- Driven link of a parallelogram leg; it holds the knee servo, and serves as thigh or shin.
- Datum: knee axis, z along the link, y rearward, x from the middle.
- Servo: 39 wide, z −12 to 39, y ±16, M2 threads in both faces at y ±12, z 14 and 27. It slides in endwise with loose 2.5 spacers on both faces. Its 22 mm horn and hub turn beside it.
- Knee plates, and the plates that carry the far pivot's journals: inner faces at x ±25.
- Far pivot: z 90, 4 mm journals from outside, in flanged bushes 5.5 outside with a 0.75 flange. Between them swings a block 43.2 wide.
- That joint's servos and leads swing in from the front above z 55.
- Parallel link: two strips in the planes of this link's sides, x ±22.1 to 24.1. With the knee bent its full 75° they come in from behind to y 14, above z 36.
- Leg guard: front seat at y −20, M2 screws at x ±15, z 44.5, a 22 wide hook over an edge at z 8.5, and two ribs that bear on the sides' front edges at y −16, z 58 to 74.
- Load: 6.6 N m at the knee; up to 320 N along the link.
- 80 a year.

The link has to straddle a servo at one end and a swinging block at the other, so it is a channel: 2 mm 5052, laser-cut and folded twice. Inside it measures 44.2, which is servo, spacers and 0.1 of play a side. Outside it is 48.2, which leaves 0.9 to the plates on each side; at the far pivot the bush's flange takes 0.75 of that.

The front web runs only from z 2 to 49, clear of what swings in above. Beyond it the two sides carry on alone. At stall the far pivot takes 6.6 / 0.09 = 73 N across the link, which bends the 20 mm wide sides at z 52 by about 10 MPa.

Folding shifts holes, so the 5.5 seats are reamed afterwards, through both sides in line. Round notches, 24 in diameter, let horn and hub turn, and countersunk servo screws keep the sides flush. The web's window, 30 × 29, saves weight, and its lower edge at z 8.5 takes the guard's hook.

CAD program (build123d, mm):

```python
"""Crank. The driven link of thigh or shin, round its knee servo."""

import math
from collections import namedtuple
from build123d import *

THICK = 2
M2 = 2
M2_CLEAR = 2.2
M2_SUNK = 4.5
LEAD_IN = 0.3
FORK_PLAY = 0.1  # on each side of what a folded fork is screwed to; the screws close it
SOCKET_ASIDE, SOCKET_ALONG = 5.5, 5  # a leg servo's two sockets lie side by side on its tail, and their leads leave in opposite ways along the axis
Servo = namedtuple("Servo", "name nose tail half_wide half_high corner holes horn_d horn_high horn_pcd horn_eye stub waist sockets")
LEG = Servo("Leg", 12, 39, 16, 19.5, 10, [(x, y) for x in (14, 27) for y in (-12, 12)], 22, 5.5, 17, 9.5, 3.8, 0.5,
            [Plane((39, s * SOCKET_ASIDE, s * SOCKET_ALONG), (0, -s, 0), (1, 0, 0)) for s in (-1, 1)])  # Kondo KRS-6003HV
HORN_ROOM = 1
CRANK_LONG = 90
SHIM_THICK = 2.5
LINK_IN = LEG.half_high + SHIM_THICK + FORK_PLAY  # half the room between the two sides of a crank
LINK_OUT = LINK_IN + THICK
CRANK_FRONT, CRANK_WEB, CRANK_WINDOW = 20, (2, 49), (30, 29, 23)
CRANK_SIDE = [(16, 6, 2), (16, 32, 2), (4, 35, 3), (4, 52, 3), (8, 57, 3), (8, 98, 7), (-6, 98, 5), (-16, 84, 4)]
Bush = namedtuple("Bush", "bore seat long flange_d flange")
PIVOT_BUSH = Bush(4, 5.5, 3, 9.5, 0.75)
GUARD_SCREWS = [(x, 44.5) for x in (-15, 15)]


def outline(*corners):
    """A face through the corners (x, y) or (x, y, radius)."""
    spots = [Vector(c[0], c[1]) for c in corners]
    arcs = []
    for k, (corner, spot) in enumerate(zip(corners, spots)):
        if len(corner) == 2:
            arcs.append([spot])
            continue
        back, ahead = (spots[k - 1] - spot).normalized(), (spots[(k + 1) % len(spots)] - spot).normalized()
        half, r = math.radians(back.get_angle(ahead)) / 2, corner[2]
        middle = spot + (back + ahead).normalized() * (r / math.sin(half) - r)
        arcs.append([spot + back * (r / math.tan(half)), middle, spot + ahead * (r / math.tan(half))])
    edges = []
    for arc, following in zip(arcs, arcs[1:] + arcs[:1]):
        if len(arc) == 3:
            edges.append(Edge.make_three_point_arc(*arc))
        if (arc[-1] - following[0]).length > 1e-6:
            edges.append(Edge.make_line(arc[-1], following[0]))
    return upward(Face(Wire(edges)))


def upward(face):
    return face if face.normal_at().Z > 0 else -face


def both_sides(*half):
    """Corners with their mirror images across the second axis."""
    return [*half, *((-c[0], *c[1:]) for c in reversed(half) if c[0])]


def window(x, y, wide, high, r=2):
    return outline(*((x + u * wide / 2, y + v * high / 2, r) for u, v in ((-1, -1), (1, -1), (1, 1), (-1, 1))))


def wall(plane, face, t):
    """A flat of sheet; the plane is its outer face."""
    extrude(plane * face, t, dir=-plane.z_dir)


def cut_out(plane, faces, t):
    for face in faces:
        extrude(plane * face, t, dir=-plane.z_dir, mode=Mode.SUBTRACT)


def bend(plane, a, b, angle, t, r=None):
    """Folds the edge a-b of a flat away from its outer face; the flat lies to the left of a-b.
    Gives the outer face of the next flat, with x along the edge from b toward a, 0 at a, and y on from the end of the bend."""
    a, b = plane.from_local_coords(a), plane.from_local_coords(b)
    along, inward = (b - a).normalized(), -plane.z_dir
    axis = Axis(a + inward * (t + (r or t)), along)
    revolve(Face(Wire.make_polygon([a, b, b + inward * t, a + inward * t])), axis, angle)
    normal = plane.z_dir.rotate(Axis((0, 0, 0), along), angle)
    return Plane(axis.position + normal * (t + (r or t)), -along, normal)


def holes(plane, spots, d, deep, sunk=None):
    with Locations(plane), Locations(*spots):
        if sunk:
            CounterSinkHole(d / 2, sunk / 2, deep, 90)
        else:
            Hole(d / 2, deep)


def side_plane(x):
    """Looks toward +x; sketched in y and z."""
    return Plane.YZ.offset(x)


def front_plane(y):
    """Looks toward -y; sketched in x and z."""
    return Plane.XZ.offset(-y)


STANDING_HOLES = [(y, x) for x, y in LEG.holes]

side, front = side_plane(LINK_OUT), front_plane(-CRANK_FRONT)
(low, high), start = CRANK_WEB, 2 * THICK - CRANK_FRONT
with BuildPart() as part:
    wall(side, outline((start, low), (0, low), (0, CRANK_SIDE[0][1]), *CRANK_SIDE), THICK)
    holes(side, [(0, 0)], LEG.horn_d + 2 * HORN_ROOM, THICK)
    holes(side, STANDING_HOLES, M2_CLEAR, THICK, M2_SUNK)
    holes(side, [(0, CRANK_LONG)], PIVOT_BUSH.seat, THICK, PIVOT_BUSH.seat + 2 * LEAD_IN)
    bend(side, (start, high), (start, low), 90, THICK)
    mirror(about=Plane.YZ)
    wall(front, outline(*both_sides((LINK_IN - THICK, low), (LINK_IN - THICK, high))), THICK)
    cut_out(front, [window(0, CRANK_WINDOW[2], *CRANK_WINDOW[:2], 3)], THICK)
    holes(front, GUARD_SCREWS, M2, THICK)

result = part.part
```
